- Roof of a five-inch camera quadcopter; it carries the battery and ties the standoffs together.
- Datum: craft centre, y toward the tail, in mm.
- Eight 5 mm standoffs with M3 threads: (±12, -70), (±12, -30), (±14.5, 30), (±15.5, 77).
- Two upright camera plates, 1.5 thick, each with a tab 9.5 long to be located at (±10.25, -50).
- A 14 mm lens tilts up to 45° through the roof. Its pivot is at y -55, 13 below the roof's underside; it reaches 19 from the pivot.
- Battery leads rise in a liner 12.4 wide, from y 72.3 to 85.5.
- Battery straps pass round the roof: 20 wide at y -3, 16 wide at y 43.5.
- Propellers 127 across turn at roof level about (±90, ±68).
- Load: the battery presses with 17 N.
- 2,000 a year. No carbon-fibre sheet is available.

The roof is a flat piece with many openings, so I rout it from 2 mm phenolic laminate, which is light and will not short a chafed lead.

Taking the battery's 17 N at the middle of the 60 mm between standoffs gives 255 N mm. Where the windows leave about 23 mm of width, that is 17 MPa, low for this laminate. The windows save weight.

A nose notch 15 mm wide, back to y -57.5, lets the lens swing up with at least 0.5 mm a side. A tail notch clears the lead liner. Between y 37 and 68 the plate narrows to 31 mm for the rear strap, and the wider ear ahead stops it creeping forward. The widest point, 40 mm, stays about 7 mm from the blades.

The tab slots have 0.05 mm of play. Their corner reliefs lie in the long sides, so the straight ends bear on the tabs. There is also a 6 mm hole on the centre line.

The part in CadQuery (millimetres):

```python
"""Top plate."""

import math

import cadquery as cq

FRONT_POSTS = [(12, -70), (12, -30)]
REAR_POSTS = [(14.5, 30), (15.5, 77)]
TOP_T = 2
CHEEK_T = 1.5
M3_CLEAR = 3.2
TOP_OUTLINE = [(7.5, -57.5, 4), (7.8, -74, 3), (16.3, -74, 4), (16.3, -30, 20), (19.5, -18, 20), (19.5, 21, 10), (17.5, 26, 3), (19.3, 31, 4),
               (15.5, 37, 5), (15.5, 68, 6), (20, 73.5, 4), (20, 81.5, 4), (11, 81.5, 3.5), (8, 72, 4)]
TOP_KITE = [(0, 21, 2.5), (4.5, 27, 3), (0, 43, 1.5)]
TOP_SLOTS = [[(8, -5, 1.6), (12.5, 5, 8), (12.5, 21, 2), (7, 20, 3), (4, 8, 8)], [(8.5, 39, 1.3), (10, 48, 8), (9.5, 62, 1.6), (5.5, 62, 1.6), (5, 48, 8)]]
TOP_HOLE_Y, TOP_HOLE_D = -38, 6
CAM_W = 19
CHEEK_X = CAM_W / 2
CHEEK_TAB_Y = -50
CHEEK_TAB = 9.5
TAB_PLAY = 0.05
SLOT_RELIEF_R = 0.55


def pairs(points):
    return [(side * x, y) for x, y in points for side in (-1, 1)]


def flipped(corners):
    return [(-x, y, r) for x, y, r in reversed(corners)]


def symmetric(half):
    return half + flipped([corner for corner in half if corner[0]])


def rounded(corners):
    """A closed wire of straight sides through corners (x, y, radius)."""
    wire = cq.Workplane("XY")
    for i, (x, y, r) in enumerate(corners):
        corner = cq.Vector(x, y)
        back = (cq.Vector(*corners[i - 1][:2]) - corner).normalized()
        ahead = (cq.Vector(*corners[(i + 1) % len(corners)][:2]) - corner).normalized()
        half_angle = back.getAngle(ahead) / 2
        setback = r / math.tan(half_angle)
        start = corner + back * setback
        wire = wire.lineTo(start.x, start.y) if i else wire.moveTo(start.x, start.y)
        if r:
            middle = corner + (back + ahead).normalized() * (r / math.sin(half_angle) - r)
            end = corner + ahead * setback
            wire = wire.threePointArc((middle.x, middle.y), (end.x, end.y))
    return wire.close()


def cheek_slot():
    """Straight ends bear on the tab; the cutter's relief lies in the long sides."""
    x, y, r = (CHEEK_T + TAB_PLAY) / 2, (CHEEK_TAB + TAB_PLAY) / 2, SLOT_RELIEF_R
    notch = 2 * r + 0.1
    end = [(x, y - notch, 0), (x + r + 0.1, y - notch, r), (x + r + 0.1, y, r)]
    return rounded(symmetric([(u, -v, corner) for u, v, corner in reversed(end)] + end))


def top_windows():
    return [rounded(symmetric(TOP_KITE))] + [rounded(slot) for half in TOP_SLOTS for slot in (half, flipped(half))]


plate = rounded(symmetric(TOP_OUTLINE)).extrude(TOP_T)
for window in top_windows():
    plate = plate.cut(window.extrude(TOP_T))

slot = cheek_slot().extrude(TOP_T)
for x, y in pairs([(CHEEK_X + CHEEK_T / 2, CHEEK_TAB_Y)]):
    plate = plate.cut(slot.translate((x, y, 0)))

plate = plate.cut(cq.Workplane("XY").center(0, TOP_HOLE_Y).circle(TOP_HOLE_D / 2).extrude(TOP_T))
plate = plate.cut(cq.Workplane("XY").pushPoints(pairs(FRONT_POSTS + REAR_POSTS)).circle(M3_CLEAR / 2).extrude(TOP_T))

result = plate
```
